On a drawing robot, this block holds the pen and rises 5 mm against two light springs, so that the tip follows the card with about 0.8 N, 62 mm below the clamp. It moves in a window 25.4 mm wide, with corners of 1.6 mm radius, and is screwed to a ball-guide carriage of 12 × 16 mm, whose front face lies 6 mm ahead of the guide's mounting face and has two M2 threads 8 mm apart and 1.5 mm deep; two 4 mm rods that carry the springs stand 8.8 mm to each side and 4.5 mm ahead of that face, and fixed ribs, 23 mm above the window's floor and reaching 7.5 mm ahead, end the travel. Barrels of 8 to 13 mm are pressed on from the front by a bar 5.5 mm thick with a matching groove, under two M3 thumbscrews, 19 mm long and 8.7 mm to each side; 1000 a year are needed.

A pen that tilts draws a crooked line, so groove and carriage seat must be parallel. The groove is milled with the block standing upright, and the seat then from behind. The material is 6061 aluminium, which keeps the sprung mass low.

The block is 24 mm wide, with 0.7 mm a side in the window, and 18 mm high, which leaves the 5 mm of travel below the ribs. Its lower edges are chamfered by 0.9 mm, which with the 0.7 mm beside the block makes up the 1.6 mm of the window's corner radii, so it comes down to the floor. With a chamfer of 0.4 mm, the side edges would land on these radii and miss 0.08 mm of the travel. A slot 12.1 mm wide takes the carriage and keeps the block square on it. The M2 screws enter through the pen's groove, with their heads sunk out of its way.

The groove has an angle of 120° and a 3.2 mm radius at its bottom. An 8 mm barrel still touches the flat flanks, and a 13 mm one doesn't reach the edges.

The M3 threads are 11 mm deep. The thumbscrews enter 10.6 mm with the thinnest barrel and 4.8 mm with the thickest.

The rods pass through 4.3 mm holes. They only steady the springs, and must not compete with the ball guide.

The model, in FreeCAD:

```python
"""Pen slide. Its front looks toward -y; the guide's mounting face lies at y = -76.5 and the window's floor at z = 0.5."""

import math
import FreeCAD as App
import Part
from FreeCAD import Vector

PITCH = {2: 0.4, 2.5: 0.45, 3: 0.5, 4: 0.7}  # ISO metric coarse threads

WINDOW_Z = (0.5, 34.5)
WINDOW_BACK = -76.5
GUIDE_X = 8.8
GUIDE_Y = -81
GUIDE_D = 4
CARRIAGE_W = 12
CARRIAGE_Y = (WINDOW_BACK - 1.5, WINDOW_BACK - 6)
CARRIAGE_PITCH = 8
CARRIAGE_THREAD = 1.5
SLIDE_W = 24
SLIDE_H = 18
SLIDE_FRONT = -97
SLIDE_EDGE = 0.9  # clears the radii in the window's lower corners
PEN_Y = -99.5
PEN_D = 9.8
VEE = 120
THUMB_X = 8.7
CLAMP_Z = WINDOW_Z[0] + SLIDE_H / 2
THUMB_THREAD = (3, 11)  # diameter, depth


def holes(part, points, way, *steps):
    """Cuts holes whose mouths lie at the points, going in along way; each step is (diameter, depth from the mouth)."""
    for point in points:
        for d, depth in steps:
            part = part.cut(Part.makeCylinder(d / 2, depth, point, way))
    return part


GUIDES = [Vector(s * GUIDE_X, GUIDE_Y, WINDOW_Z[0]) for s in (1, -1)]
THUMBS = [Vector(s * THUMB_X, SLIDE_FRONT, CLAMP_Z) for s in (1, -1)]
CARRIAGE_SCREWS = [Vector(s * CARRIAGE_PITCH / 2, SLIDE_FRONT, CLAMP_Z) for s in (1, -1)]
SLIDE_SCREW_L = 10
SLIDE_SCREW_Y = CARRIAGE_Y[1] + CARRIAGE_THREAD - 0.1 - SLIDE_SCREW_L


def vee(face, way):
    """The groove that takes the pen, in a face at y that looks toward it from behind (1) or from in front (-1)."""
    apex = PEN_Y + way * PEN_D / 2 / math.sin(math.radians(VEE / 2))
    half = abs(apex - face) * math.tan(math.radians(VEE / 2))
    return [(-way * half, face), (0, apex), (way * half, face)]


half, back = SLIDE_W / 2, WINDOW_BACK - 0.5
corners = [(half, SLIDE_FRONT), (half, back), (-half, back), (-half, SLIDE_FRONT), *vee(SLIDE_FRONT, 1)]
points = [Vector(x, y, WINDOW_Z[0]) for x, y in corners]
part = Part.Face(Part.makePolygon(points + points[:1])).extrude(Vector(0, 0, SLIDE_H))

# round the upright edges: the four outer corners, then the bottom of the vee
upright = [e for e in part.Edges if abs(e.CenterOfMass.z - CLAMP_Z) < 1e-4]
part = part.makeFillet(1, [e for e in upright if abs(abs(e.CenterOfMass.x) - half) < 1e-4])
upright = [e for e in part.Edges if abs(e.CenterOfMass.z - CLAMP_Z) < 1e-4]
part = part.makeFillet(3.2, [e for e in upright if abs(e.CenterOfMass.x) < 1e-4])

part = part.makeChamfer(SLIDE_EDGE, [e for e in part.Edges if abs(e.CenterOfMass.z - WINDOW_Z[0]) < 1e-4])

# the carriage lies in it
width = CARRIAGE_W + 0.1
part = part.cut(Part.makeBox(width, back - CARRIAGE_Y[1] + 1, 4 * SLIDE_H, Vector(-width / 2, CARRIAGE_Y[1], -2 * SLIDE_H)))

part = holes(part, GUIDES, Vector(0, 0, 1), (GUIDE_D + 0.3, SLIDE_H))
part = holes(part, CARRIAGE_SCREWS, Vector(0, 1, 0), (4.2, SLIDE_SCREW_Y - SLIDE_FRONT), (2.2, CARRIAGE_Y[1] - SLIDE_FRONT))
d, depth = THUMB_THREAD
part = holes(part, THUMBS, Vector(0, 1, 0), (d, depth), (d - PITCH[d], depth + 3 * PITCH[d]))

result = part
Part.show(result)
```
